- A cryostat freezes tissue from above with a cold weight on an upright rod. This link swings the rod over the specimens and lets it slide.
- Pivot: a shoulder screw, 5 mm in diameter and 12 mm long, standing on a fixed arm. A wave washer under the link needs 0.6 to 0.7 mm of that length.
- Four specimen discs must be reached. Their centres lie 20 mm to either side of the pivot and 29 mm in front of or behind it.
- Rod: 8 mm, with the weight below the link and a 20 mm knob above.
- Parking: a bought M4 x 9 ball plunger presses sideways into a groove 44.75 mm below the knob. From there the rod must sink at least 38 mm before the knob lands on the link.
- Load on the rod: 2.3 N of weight and 4 N from the hand.
- -30 °C, 70% ethanol; 400 a year.

All four discs are √(20² + 29²) = 35.2 mm from the pivot, so one arm length serves them. I put the rod's bore at 36 mm, 0.8 mm off their centres.

The thickness follows from the screw and the rod. At 11.3 mm, 0.7 mm of the shoulder is left for the washer. The plunger sits at half height, so the knob can come down 44.75 - 5.65 = 39.1 mm, just over the 38 mm required.

The bores are 5.1 and 8.1 mm, which leaves 0.1 mm of play for turning and sliding. The M4 hole runs in from the far end to the rod's bore and is 9.45 mm long, enough for the whole plunger. Beyond it the end is forked, 9 mm wide and 5.5 mm deep.

Strength is no issue: 6.3 N x 36 mm on (16 - 5.1) x 11.3² / 6 = 232 mm³ gives 1 MPa at the pivot. It is milled from 6061 bar and anodised against the ethanol.

The model, in build123d:

```python
"""Extractor link. The ball catch that parks the weight sits in its forked end."""

from build123d import *

X = Vector(1, 0, 0)
Z = Vector(0, 0, 1)
LINK = 36
LINK_BAR = (16, 11.3)


def seats(way, at, points):
    """Places on the plane at that distance along an axis, each facing that way."""
    axis = [abs(c) for c in way].index(1)
    return [Plane((*p[:axis], at, *p[axis:]), z_dir=way).location for p in points]


def holes(d, depth, places):
    with Locations(*places):
        Hole(d / 2, depth)


(width, height), end = LINK_BAR, LINK + 19
with BuildPart() as link:
    with BuildSketch():
        with Locations(((end - 8) / 2, 0)):
            RectangleRounded(end + 8, width, 1.5)
        with Locations((end, 0)):
            RectangleRounded(11, 9, 2.2, mode=Mode.SUBTRACT)
    extrude(amount=height)
    holes(5.1, height, seats(-Z, 0, [(0, 0)]))
    holes(8.1, height, seats(-Z, 0, [(LINK, 0)]))
    holes(4, end - LINK, seats(X, end, [(0, height / 2)]))

result = link.part
```
